- Side beam of a lifting frame: it ties a front and a rear leg together, and carries a hinged work deck and its levelling jack.
- Datum: rear face of the front leg's sleeve, at the beam's axis.
- The sleeves are 50 mm square and 1,290 mm apart, face to face.
- The deck hinge is 45 mm back and 85 mm up, held by two plates welded to the beam's flanks.
- The jack pivots on the beam's axis, 1,135 mm back, in a welded boss of 31.8 mm diameter and 56 mm length that lies across the beam. The jack's own line is 55 mm outboard.
- Jack load: up to 4.1 kN, vertical.
- With the deck level, its arm passes 60 mm above the beam's axis.
- Outdoors; both ends are welded all round to the sleeves. 30 a year.

As a beam on two supports, it sees most from the jack: 4.1 kN at 155 mm from the rear end gives 4.1 x 155 x 1,135 / 1,290 = 560 N m. A 50 x 50 x 3 tube in S355, less the boss hole, has about 7,100 mm³, so 79 MPa. The jack's 55 mm offset adds 226 N m of twist, which a closed tube takes at 17 MPa of shear; an open channel would be poor at that.

The 50 mm width matches the sleeves, so the weld runs flush, and the top stays 35 mm below the deck arm. The tube is sawn square to 1,290 mm. A 32 mm hole through both walls takes the boss, which is welded on both sides. A 5 mm hole underneath vents the closed tube while it is welded, and drains it later. Powder coat finishes it.

The part in CadQuery (millimetres):

```python
"""Right beam. y runs rearward along its axis, z up, and outboard is -x; the origin lies 625 behind the brief's datum."""

import cadquery as cq

EDGE_BREAK = 0.3  # brushed on to the tube's ends
DRAIN = 5
CROSS_Y = 690
POST_Y = (-650, CROSS_Y)
SLEEVE = (50, 50, 3)
BEAM = (50, 50, 3)
BEAM_ENDS = (POST_Y[0] + SLEEVE[1] / 2, POST_Y[1] - SLEEVE[1] / 2)
BOSS_D = 32
JACK_Y = 510


def tube(section, plane, start, end):
    """A length of rectangular tube along the plane's normal, its ends deburred inside and out."""
    w, h, wall = section
    along = cq.selectors.ParallelDirSelector(plane.zDir)
    base = cq.Workplane(plane).workplane(offset=start)
    outer = base.rect(w, h).extrude(end - start).edges(along).fillet(2 * wall)
    bore = (
        cq.Workplane(plane)
        .workplane(offset=start)
        .rect(w - 2 * wall, h - 2 * wall)
        .extrude(end - start)
        .edges(along)
        .fillet(wall)
    )
    return outer.cut(bore).faces(along).edges().chamfer(EDGE_BREAK)


def side_beam():
    drain = cq.Workplane("XY", origin=(0, 0, -BEAM[0] / 2)).circle(DRAIN / 2).extrude(BEAM[2])
    return tube(BEAM, cq.Plane.named("ZX"), *BEAM_ENDS).cut(drain)


boss_hole = cq.Workplane("YZ", origin=(-BEAM[1] / 2, JACK_Y, 0)).circle(BOSS_D / 2).extrude(BEAM[1])

result = side_beam().cut(boss_hole)
```
